A stranded robot is dragged out backwards by a 16 mm pin at its stern, with its brakes on. The pull is 3,200 N, straight back. The pin spans two upright cheeks, 46 mm apart inside, which stand on a steel base plate 92 wide, 72 high and 5 thick. One cheek has a plain hole. Yours holds the pin's screwed end, M16 × 2 with 16 mm of thread.

Taking the middle of the plate's outer face as datum, the pin's axis is 55 mm out and at mid-height. A hook or sling goes round the pin and may rub on the cheek. The place is wet and dirty. Sixty a year.

Half the pull, 1,600 N, comes from a hook in mid-span; from one that has slid along the pin, nearly all 3,200 N comes to this cheek. Laser-cut 10 mm S235 plate suits it: it welds to the base plate and gives five full threads at 2 mm pitch. The thread only keeps the pin in; the pull bears across the hole at no more than 3,200 / (16 × 10) = 20 MPa.

The foot is 64 mm high, which leaves 4 mm of base plate above and below for the weld. From there the cheek tapers to 48 mm at its outer end, 75 mm out. That keeps 12 mm of metal beyond the hole at mid-thickness, and 9 mm at the rounded faces. The outer corners are rounded to 12 mm so that a sling does not catch. Left square from the laser, the edges along both faces could cut a sling that rubs on them: they are ground round to 3 mm, all but at the foot and round the hole, whose thread needs the full 10 mm, before the cheek is welded. A sling can slide to the plain cheek as well, so its designer is asked for the same rounding. The hole is tapped in a jig after cutting.

The model, in OpenSCAD:

```openscad
/*
Tapped tow cheek. X points out from the base plate's outer face, Y up; Z = 0 is the side away from the other cheek, 33 from the plate's middle.
*/

$fn = 96;

TOW_OUT = 55;
TOW_T = 10;
TOW_ROUND = 3;  // along both faces, so that no edge cuts a sling

TOW_PIN = 16;  // diameter

TOW_END = TOW_OUT + 20;
FOOT_Y = 32;    // half the width at the foot
END_Y = 24;     // half the width at the outer end, before its corners are rounded
CORNER_R = 12;
RUN = 20;       // the sides run on past the foot, which is then cut square
eps = 0.01;


// The outline, drawn in by inset, with its sides run on past the foot
module outline(inset) {
    run_y = FOOT_Y + RUN * (FOOT_Y - END_Y) / TOW_END;
    offset(r = CORNER_R - inset)
        offset(delta = -CORNER_R)
            polygon([[-RUN, -run_y], [TOW_END, -END_Y], [TOW_END, END_Y], [-RUN, run_y]]);
}


module tow_cheek(hole) {
    difference() {
        // All round each face but at the foot; the hole stays square
        translate([0, 0, TOW_T / 2])
            hull()
                for (a = [0 : 3.75 : 90])
                    linear_extrude(height = TOW_T - 2 * TOW_ROUND * (1 - sin(a)), center = true)
                        outline(TOW_ROUND * (1 - cos(a)));

        // Foot
        translate([-2 * RUN, -2 * FOOT_Y, -eps])
            cube([2 * RUN, 4 * FOOT_Y, TOW_T + 2 * eps]);

        translate([TOW_OUT, 0, -eps])
            cylinder(d = hole, h = TOW_T + 2 * eps);
    }
}


tow_cheek(TOW_PIN);
```
